A crawler's camera housing rides on a scissor lift. One rail on each flank of the housing joins it to the arms, out in the wet and grit.

- Datum: the rear pivot, where a bush of 10 mm outside diameter is pressed in.
- A 9.95 mm roller travels level with the pivot, from 281 mm ahead of it (folded) to 140 mm ahead (raised).
- Bush and roller reach 4.5 mm through the rail; a washer runs beyond them.
- The housing has M5 threads 5.5 mm above the pivot line: 304 and 120 mm ahead, and 14 mm behind.
- Folded, the lift rests on an edge 11 mm below the pivot line.
- Load: the lift pushes up with 350 N at most, shared by both rails. The housing may meet the pipe's roof as far as 347 mm ahead of the pivot.
- 600 a year, one shape for both flanks.

A flat plate with through holes fits either flank, so one laser-cut blank of 304 serves both. The pivot hole is reamed to 10 mm for its bush.

The sheet is 4 mm thick. Bush and roller then stand 0.5 mm proud, and the washer cannot pinch the rail.

The slot is 10.1 mm wide, 0.15 mm over the roller. Its end centres lie 291 and 139 mm ahead of the pivot, so the roller never reaches an end; the lift stops elsewhere.

The plate is 335 × 25 mm. Its lower edge lies 11 mm under the pivot line and is the folded stop. Its top edge lies 14 mm above that line, so 8.95 mm remain above the slot. With the roof met far forward, the roller at mid-slot pushes 175 × 347 / 215 ≈ 280 N: 280 × 162 / 8 / 53 ≈ 110 MPa, against about 205 at yield. Nearer the pivot it is worse: 178 mm ahead of it, 44 mm from the slot's rear end, the roller pushes 175 × 347 / 178 ≈ 340 N, and 340 × 44 × 118² / 162² / 53 ≈ 150 MPa. With the top edge 2 mm lower, 6.95 mm would remain, at about 250 MPa: a fifth over yield. A test must show that the strip holds.

CAD program (build123d, mm):

```python
"""Upper rail. x runs to the rear, y up and z through the sheet; the pivot lies at x = 125, y = 0."""

import math
from build123d import *

CUT = Mode.SUBTRACT
UP = (0, 0, 1)
LEFT = (1, 0, 0)
AFT = (0, 1, 0)
CLEARANCE = {2: 2.4, 2.5: 2.9, 3: 3.4, 4: 4.5, 5: 5.5, 6: 6.6, 8: 9}
BUSH_D = 10
PIVOT_Y, LOWER_Z, FOLDED = 125, 62, 21
UPPER_Z = LOWER_Z + FOLDED
SLOT_FRONT = -166
SLOT_REAR = -14
SLOT_W = 10.1
RAIL_T = 4
RAIL_SEAM_Z = 72
RAIL_TOP_Z = 97  # the roller bends the strip that this leaves above the slot
UPPER_RAIL_Y = (-188, 147)
UPPER_SCREW_Y, UPPER_SCREW_Z = (-179, 5, 139), 88.5


def facing(point, way, across=None):
    """A place at point whose z runs along way."""
    return Plane(point, across or (AFT if abs(way[0]) == 1 else LEFT), way).location


def outline(*corners):
    """A closed outline through (x, y), or (x, y, radius) where the corner is rounded."""
    with BuildSketch() as sketch:
        Polygon(*[c[:2] for c in corners], align=None)
        for c in corners:
            if len(c) == 3 and c[2]:
                fillet(sketch.vertices().sort_by_distance((*c[:2], 0))[0], c[2])
    return sketch.sketch


def rect(x0, x1, y0, y1, radius=0):
    return outline((x0, y0, radius), (x1, y0, radius), (x1, y1, radius), (x0, y1, radius))


def slot(a, b, width):
    with BuildSketch() as sketch:
        with Locations(((a[0] + b[0]) / 2, (a[1] + b[1]) / 2)):
            SlotCenterToCenter(math.dist(a, b), width, rotation=math.degrees(math.atan2(b[1] - a[1], b[0] - a[0])))
    return sketch.sketch


def holes(points, way, diameter, depth, lead_in=0):
    """Holes into the face that looks along way."""
    with Locations(*[facing(p, way) for p in points]):
        Cylinder(diameter / 2, depth, align=(Align.CENTER, Align.CENTER, Align.MAX), mode=CUT)
        if lead_in:
            Cone(diameter / 2, diameter / 2 + lead_in, lead_in, align=(Align.CENTER, Align.CENTER, Align.MAX), mode=CUT)


with BuildPart() as rail:
    extrude(rect(*UPPER_RAIL_Y, RAIL_SEAM_Z - UPPER_Z, RAIL_TOP_Z - UPPER_Z, 2), RAIL_T)
    extrude(slot((SLOT_FRONT, 0), (SLOT_REAR, 0), SLOT_W), RAIL_T, mode=CUT)
    holes([(PIVOT_Y, 0, RAIL_T)], UP, BUSH_D, RAIL_T)
    holes([(y, UPPER_SCREW_Z - UPPER_Z, RAIL_T) for y in UPPER_SCREW_Y], UP, CLEARANCE[5], RAIL_T)

result = rail.part
```
